A coupling turns at up to 1,200 rpm at hand height on a lifting column. It must be covered.

Lengths run along the shaft from the bearing housing's end face, heights from the flat steel plate that everything is screwed to.
- Shaft axis: 60.9 mm high.
- Coupling: 48 mm in diameter, from 18.3 to 68.3 mm.
- A bearing cover, 72 mm square about the axis, reaches from 0 to 6.7 mm.
- The motor mount begins at 70.3 mm and is 90 mm wide; the housing is 76 mm wide.
- No finger may get in at either end.
- A fitter must reach the coupling's set screws without moving the motor.
- The plate can be tapped where needed.
- 20 a year.

Housing and motor mount already close most of the two ends, so the guard only needs a roof and two sides. I fold it from 1.52 mm DC01 sheet as a hat with two feet.

It is 66 mm long, from 2.3 to 68.3 mm. That covers the whole coupling and leaves about 2 mm lengthwise at both ends. Inside, the hat is 82 mm wide. That leaves slots of 3 mm beside the housing, too narrow for a fingertip, and 5 mm on each side of the cover. A hat 92.5 mm wide inside, a little over the motor mount's 90 mm, would leave slots of 8 mm beside the housing, and a fingertip could get in there. The tallest thing beneath is the bearing cover, whose top is at 96.9 mm. The roof's inside is at 100.2 mm, so it clears by 3 mm.

Each foot has one 5.5 mm hole at mid-length, for an M5 screw. The two holes are 107.5 mm apart, and the plate is tapped to match. With two screws out the guard lifts straight off, and the coupling's screws are free.

The part in build123d (millimetres):

```python
"""Lift guard.

y is the height from the plate; z runs along the shaft from the guard's own end, 2.3 mm from the housing's end face.
LIFT_GUARD_Z counts from a shoulder of the shaft inside the housing, 29.7 mm before that face.
"""

from build123d import *

T2 = 1.52
CLEAR = {4: 4.5, 5: 5.5, 6: 6.6, 8: 9, 10: 11, 12: 13.5, 16: 18}
GUARD_FOOT = 20
LIFT_GUARD_W, LIFT_GUARD_H, LIFT_GUARD_Z = 83.5, 101, (32, 98)
ON_Y = Rot(X=-90)
BOTH = (-1, 1)


def grid(dx, dy, x=0, y=0):
    """The corners of a rectangle about (x, y); two spots if one side is 0."""
    return sorted({(x + i * dx / 2, y + j * dy / 2) for i in BOTH for j in BOTH})


def span(size):
    return -size / 2, size / 2


def hat_screws(x, z):
    """One screw in each foot of a folded guard."""
    return grid(x[1] - x[0] + GUARD_FOOT + 4, 0, sum(x) / 2, -sum(z) / 2)


def holes(d, spots, face=Location(), depth=None):
    """Holes at spots of a face: through all, or to a depth."""
    with Locations(*[face * Pos(*spot) for spot in spots]):
        if depth is None:
            Hole(d / 2)
        else:
            Cylinder(d / 2, depth, align=(Align.CENTER, Align.CENTER, Align.MAX), mode=Mode.SUBTRACT)


def on_top(y):
    """A face that looks along +y; its spots are (x, -z)."""
    return Pos(0, y, 0) * ON_Y


def folded(corners, t, length, radius=None):
    """Sheet folded along z, through the corners of its middle line; the inside radius is one thickness unless given."""
    with BuildSketch() as section:
        with BuildLine():
            FilletPolyline(*corners, radius=(radius or t) + t / 2)
        trace(line_width=t)
    extrude(section.sketch, length, dir=(0, 0, 1))


def hat_line(x, h, t):
    return [(x[0] - GUARD_FOOT, t / 2), (x[0], t / 2), (x[0], h), (x[1], h), (x[1], t / 2), (x[1] + GUARD_FOOT, t / 2)]


LIFT_GUARD_LINE = hat_line(span(LIFT_GUARD_W), LIFT_GUARD_H, T2)


def hat(line, z):
    folded(line, T2, z[1] - z[0])
    holes(CLEAR[5], hat_screws((line[1][0], line[-2][0]), (0, z[1] - z[0])), on_top(T2), T2)


with BuildPart() as p:
    hat(LIFT_GUARD_LINE, LIFT_GUARD_Z)

result = p.part
```
